Fitters reach a mobile robot's drive plugs through a 220 × 100 mm opening in the upright rear end of its chassis, and this part closes it. The end is flat steel, 274 mm wide, and flat for at least 70 mm above and below the opening's centre; four M4 nuts sit behind it at ±120 mm across and ±59 mm up from that centre. It carries no load beyond a knock from a shoe, works in a dry hall, must come off with one hand tool, and is needed 100 times a year.

A flat plate is enough, since nothing bears on it and the face behind it is flat. I cut it by laser from 1.5 mm DC01 and powder-coat it; at 100 a year a pressing tool would not pay, and a fold would add nothing.

The plate is 256 × 134 mm. It laps the opening by 18 mm at the sides and 17 mm above and below, which covers the nuts and hides the cut edge. The four 4.5 mm holes lie 8 mm in from the edges, so a 7.6 mm button head stays wholly on the plate. Their clearance on M4 takes up the scatter of the nuts. Corners have a radius of 4 mm, so that they don't catch a sleeve.

The part in build123d (millimetres):

```python
"""Rear cover."""

from build123d import *

SHEET = 1.5
COVER_W = 256
COVER_H = 134
COVER_EDGE = 8
CLEAR = {3: 3.4, 4: 4.5, 5: 5.5, 6: 6.6, 8: 9}  # ISO 273 medium


def corners(w, h, x=0, y=0):
    return [(x + i * w / 2, y + j * h / 2) for i in (-1, 1) for j in (-1, 1)]


def discs(plane, *groups):
    """Circles on a plane; each group is a diameter and its centres."""
    with BuildSketch(plane) as sketch:
        for d, centres in groups:
            with Locations(*centres):
                Circle(d / 2)
    return sketch.sketch


COVER_HOLES = corners(COVER_W - 2 * COVER_EDGE, COVER_H - 2 * COVER_EDGE)

with BuildPart() as cover:
    with BuildSketch():
        RectangleRounded(COVER_W, COVER_H, 4)
    extrude(amount=SHEET)
    extrude(discs(Plane.XY, (CLEAR[4], COVER_HOLES)), SHEET, mode=Mode.SUBTRACT)

result = cover.part
```
